A toothed belt drives the scrubbing head of a cleaning robot, close to a door that caretakers can open, and this part keeps fingers and splashes off it. The datum is the outer face of the head's drive plate, at the driven shaft. The belt on the driven pulley is 59 mm across, and pulley hub and shaft end 39 mm from the plate. The motor's shaft lies 51 mm away, up and 35° to the rear. Its pulley is 20 mm across the hub, and four screws with 9 mm washers sit round it on a 38 mm circle that can shift by 0.75 mm. A gear cover, 18 mm thick, stands on the plate under the driven pulley, from 48 mm behind the shaft to 88 ahead and from 61 below to 32 above. Two 4.5 mm holes through it lead to M4 threads in the plate, one 20 mm ahead of the shaft and 39.6 below it, the other 72 ahead and 3.6 below. A steel flange 57 mm from the plate limits the depth. 2,000 are needed a year.

The guard must close all round, yet the gear cover makes a step in what it stands on. I mould it in ABS as one cup that follows both pulleys, with its rim cut to straddle the gear cover with 0.3 mm or more of room and to end 0.3 mm off the drive plate.

Inside, the cup has a radius of 33 mm round the driven pulley, over 3 mm clear of the belt. Round the motor it has 24 mm, widening to nearly 25 at the plate, which takes in the washers wherever the motor is set. It is 41 mm deep inside, 2 mm beyond the shaft's end.

The wall is 2 mm, with about 1° of draft. The stepped edges lean 3°, so that the two halves of the mould can shut on each other there without a slide. A flat foot on the gear cover takes two long M4 screws, which reach through to the drive plate.

The model, in build123d:

```python
"""Belt guard. Closed all round, down to the gear cover and the drive plate.
Drawn where it stands in the robot: x points out from the drive plate, y ahead and z up.
The datum, on the plate's outer face at the driven shaft, lies at x = 198, y = 289, z = 69.6."""

import math
from build123d import *

X = Vector(1, 0, 0)
Y = Vector(0, 1, 0)
FAR = 900
SHUT_OFF = math.tan(math.radians(3))  # the lean of an upright edge along which the mould parts
ROLLER_D = 70
ROLLER_Y = (269, 349)
ROLLER_Z, DECK_Y = ROLLER_D / 2, sum(ROLLER_Y) / 2
DECK_RIGHT = 184
CASE_X, COVER_X, GUARD_X = DECK_RIGHT + 14, DECK_RIGHT + 32, DECK_RIGHT + 55
MODULE = 2
TEETH = 20
GEAR_PITCH = MODULE * TEETH
IDLER_Z = ROLLER_Z + GEAR_PITCH * math.sin(math.radians(60))
GEARS = ((ROLLER_Y[0], ROLLER_Z), (DECK_Y - GEAR_PITCH / 2, IDLER_Z), (DECK_Y + GEAR_PITCH / 2, IDLER_Z), (ROLLER_Y[1], ROLLER_Z))
BELT_CENTRES = 51
BELT_LEAN = 35
GUARD_SCREWS = ((DECK_Y, 30), (361, 66))


def spot(axis, u, v, w):
    """A point from its place (u, v) across an axis and w along it."""
    return Vector(*{"X": (w, u, v), "Y": (u, w, v), "Z": (u, v, w)}[axis])


def spots(axis, points, w):
    return [spot(axis, p[0], p[1], w) for p in points]


def symmetric(half):
    """A whole outline from its right half."""
    return [*half, *((-p[0], *p[1:]) for p in reversed(half) if p[0])]


def corners(points, closed=True):
    """Each corner's place, radius, way in, way out, and turn (left is positive)."""
    at = [Vector(p[0], p[1]) for p in points]
    for k, p in enumerate(points):
        into, out = (at[k] - at[k - 1]).normalized(), (at[(k + 1) % len(at)] - at[k]).normalized()
        if not closed and k in (0, len(at) - 1):
            into = out = into if k else out
        yield at[k], p[2] if len(p) > 2 else 0, into, out, math.atan2(into.cross(out).Z, into.dot(out))


def shifted(points, by, closed=True):
    """The parallel line to the right, which is outside an anticlockwise outline."""
    moved = []
    for at, r, into, out, turn in corners(points, closed):
        way = (into + out).normalized()
        p = at + Vector(way.Y, -way.X) * (by / math.cos(turn / 2))
        moved.append((p.X, p.Y, r and max(r + by * math.copysign(1, turn), 0.2)))
    return moved


def outline(axis, points, w):
    """A sketch of lines and corner radii, square to an axis."""
    ends, edges = [], []
    for at, r, into, out, turn in corners(points):
        back = r * abs(math.tan(turn / 2))
        middle = at + (out - into).normalized() * (r / math.cos(turn / 2) - r) if r else at
        ends.append([spot(axis, p.X, p.Y, w) for p in (at - into * back, middle, at + out * back)])
    for arc, following in zip(ends, ends[1:] + ends[:1]):
        if (arc[0] - arc[2]).length > 1e-6:
            edges.append(Edge.make_three_point_arc(*arc))
        if (arc[2] - following[0]).length > 1e-6:
            edges.append(Edge.make_line(arc[2], following[0]))
    return Face(Wire(edges))


def prism(axis, points, start, end, grow=0):
    """An extruded outline; grow is the draft, as mm a side gained from start to end."""
    if grow:
        return Solid.make_loft([outline(axis, points, start).outer_wire(), outline(axis, shifted(points, grow), end).outer_wire()], ruled=True)
    return Solid.extrude(outline(axis, points, start), spot(axis, 0, 0, end - start))


def rod(at, way, length, d, end_d=None):
    plane = Plane(origin=at, z_dir=way)
    return Solid.make_cone(d / 2, end_d / 2, length, plane) if end_d else Solid.make_cylinder(d / 2, length, plane)


def pad(axis, points, start, end, mode=Mode.ADD):
    extrude(outline(axis, points, start), end - start, dir=spot(axis, 0, 0, 1), mode=mode)


def cut(*solids):
    add(list(solids), mode=Mode.SUBTRACT)


def bosses(axis, points, d, start, end, end_d=None, mode=Mode.ADD):
    add([rod(p, spot(axis, 0, 0, end - start), abs(end - start), d, end_d) for p in spots(axis, points, start)], mode=mode)


def holes(axis, points, d, start=-FAR, end=FAR, end_d=None):
    bosses(axis, points, d, start, end, end_d, Mode.SUBTRACT)


def blend(piece, radius, edges=None):
    """Rounds the inside corners among these edges of a piece, or all that it has."""
    part, normals = piece.part, {edge: [] for edge in edges or piece.edges()}
    for face in part.faces():
        for edge in face.edges():
            if edge in normals:
                normals[edge].append(face.normal_at(edge @ 0.5))
    fillet([edge for edge, n in normals.items() if n[0].get_angle(n[-1]) > 20 and part.is_inside(edge @ 0.5 + (n[0] - n[-1]) / 20)], radius)


def at_level(piece, axis, *levels):
    return [edge for level in levels for edge in piece.edges().filter_by_position(axis, level - 0.01, level + 0.01)]


def facing(at, way, x_dir=None):
    """The place of a piece whose own z points that way."""
    return Plane(origin=at, x_dir=x_dir, z_dir=way).location


COVER_OUTLINE = [(241, 9, 10), (377, 9, 10), (377, 56, 10), (350, 102, 8), (280, 102, 10), (241, 58, 14)]
BELT_PLACE, GUARD_WALL = facing((0, *GEARS[1]), X, Y) * Rot(0, 0, BELT_LEAN), 2


def round_pulleys(large, small):
    """An outline with these radii round the driven pulley, at the origin, and the motor's."""
    lean = math.asin((large - small) / BELT_CENTRES)
    return symmetric([(large * math.tan(math.pi / 4 + lean / 2), -large, large), (small * math.tan(math.pi / 4 - lean / 2), BELT_CENTRES + small, small)])


def guard_cup(out):
    return BELT_PLACE * prism("Z", round_pulleys(33 + out, 24 + out), GUARD_X + out, CASE_X + 0.3, 0.7)


def guard_step(top):
    return prism("X", shifted(COVER_OUTLINE, 0.3), top, CASE_X, SHUT_OFF * (top - CASE_X))


with BuildPart() as guard:
    add(guard_cup(GUARD_WALL))
    fillet(at_level(guard, Axis.X, GUARD_X + GUARD_WALL), 1.5 * GUARD_WALL)
    pad("X", [(296, 23, 4), (316, 23, 6), (372, 62, 6), (360, 78, 6), (296, 92)], COVER_X, COVER_X + GUARD_WALL)
    cut(guard_cup(0))
    cut(guard_step(COVER_X))
    blend(guard, GUARD_WALL / 2, at_level(guard, Axis.X, GUARD_X, COVER_X + GUARD_WALL))
    holes("X", GUARD_SCREWS, 4.5)

result = guard.part
```
